Children see a toy robot's lit eyes through this curved window, which should look dark when the lights are off. Coordinates run from the head's centre, face toward −y, z up, mm.

- The head's skin is an egg with half axes 61.5 in x, 56 in y, 56 up and 49 down.
- A rim surrounds the window. Its opening is about 95.9 × 63.7. Behind its lip, 0.8 below the skin, are four pockets 14.4 wide, at top, bottom and both sides, reaching an oval of 97.8 × 65.8.
- A light mask supports it from behind along the sides, the bottom edge and the upper pocket, 2.15 below the skin. The middle is unsupported.
- A child may fall on it: 110 N inward.
- Blue light comes from dots 2 across.
- 50,000 pieces a year.

A 110 N push on an unsupported middle asks for a tough clear plastic, so I use polycarbonate; acrylic is clearer but cracks more easily. A smoke tint hides the mask when the lights are off. The part is injection moulded in a polished mould, because both faces are seen through.

The wall is an even 2.4 mm, from 0.3 mm proud of the skin to 2.1 mm below it. An even wall keeps the dots free of distortion, and the dome is stiffer than a flat pane. Its strength under the push is still to be tested.

The edge clears the rim by about 0.17 mm. Four tabs, 14 mm wide, reach about 0.9 mm beyond the window's edge into the pockets. Their fronts are stepped back to 0.85 mm below the skin, 0.05 mm behind the lip, so the rim holds the window without screws or glue in view.

CAD program (FreeCAD, mm):

```python
"""Visor."""

import math
import FreeCAD as App
import Part
from FreeCAD import Vector

DRAFT = 0.6
SLOPE = math.tan(math.radians(DRAFT))
HEAD_X, HEAD_Y, HEAD_UP, HEAD_DOWN = 61.5, 56, 56, 49
CHIN_FULL, CHEEK = 1.9, 0.9  # the lower half is leaner than an ellipse under the face, and fuller toward the ears
FACE_X, FACE_Z, FACE_FLOOR = 50, 34, -29
BEZEL_W, BEZEL_PROUD, BEZEL_LIP = 2.2, 0.4, 1.2
VISOR_X, VISOR_Z, VISOR_T, VISOR_PROUD = FACE_X - BEZEL_W - 0.15, FACE_Z - BEZEL_W - 0.15, 2.4, 0.3
TAB_W, TAB_OUT = 14, 1.0  # the visor's four tabs under the bezel


def block(x0, x1, z0, z1, tip, root):
    """A rib or core along y, of these sizes at its tip, with draft toward its root."""
    more = SLOPE * (root - tip)
    return Part.makeWedge(x0, tip, z0, z0 - more, x0 - more, x1, root, z1, z1 + more, x1 + more)


def ellipse(x, z, y):
    """An ellipse of these half axes, across the y axis at y."""
    return Part.Ellipse(Vector(x, y, 0), Vector(0, y, z), Vector(0, y, 0))


def oval(x, z, y0, y1, grow):
    """An elliptic prism of these half axes at y0; grow is its draft toward y1: 1 wider, -1 narrower."""
    more = grow * SLOPE * abs(y1 - y0)
    wires = [Part.Wire(ellipse(x, z, y0).toShape()), Part.Wire(ellipse(x + more, z + more, y1).toShape())]
    return Part.makeLoft(wires, True, True)


def straight_oval(x, z, y0, y1):
    """An elliptic prism without draft; its two halves meet between the visor's tabs."""
    outline = ellipse(x, z, y0)
    start = math.pi / 4
    halves = [outline.toShape(start, start + math.pi), outline.toShape(start + math.pi, start + 2 * math.pi)]
    return Part.Face(Part.Wire(halves)).extrude(Vector(0, y1 - y0, 0))


def egg(r, up, down, degrees, full=2):
    """A point of an egg's outline, so many degrees above its widest place; full is 2 for an elliptic lower half."""
    c, s = math.cos(math.radians(degrees)), math.sin(math.radians(degrees))
    if s >= 0:
        return r * c, up * s
    swell = (abs(c) ** full + abs(s) ** full) ** (-1 / full)
    return r * c * swell, down * s * swell


def skull(depth):
    """The head's egg, from ear to ear."""
    wires = []
    for station in range(-78, 79, 12):
        size = math.cos(math.radians(station))
        x = (HEAD_X - depth) * math.sin(math.radians(station))
        radii = size * (HEAD_Y - depth), size * (HEAD_UP - depth), size ** CHEEK * (HEAD_DOWN - depth)
        curve = Part.BSplineCurve()
        curve.interpolate(
            Points=[Vector(x, *egg(*radii, a, CHIN_FULL)) for a in range(0, 360, 15)],
            PeriodicFlag=True,
        )
        wires.append(Part.Wire(curve.toShape()))
    return Part.makeLoft(wires, True, False, False, 8)


def tab_zones(play):
    """Where the visor's tabs lie: a cross, with draft toward the back."""
    half = TAB_W / 2 + play
    return block(-half, half, -60, 60, -50, FACE_FLOOR + 1).fuse(block(-60, 60, -half, half, -50, FACE_FLOOR + 1))


tabs = straight_oval(VISOR_X + TAB_OUT, VISOR_Z + TAB_OUT, FACE_FLOOR, -60)
tabs = tabs.common(tab_zones(0))
tabs = tabs.common(skull(BEZEL_LIP - BEZEL_PROUD + 0.05))

visor = oval(VISOR_X + 0.2, VISOR_Z + 0.2, FACE_FLOOR, -60, -1).common(skull(-VISOR_PROUD))
visor = visor.fuse(tabs)
visor = visor.cut(skull(VISOR_T - VISOR_PROUD))

result = visor.removeSplitter()
Part.show(result)
```
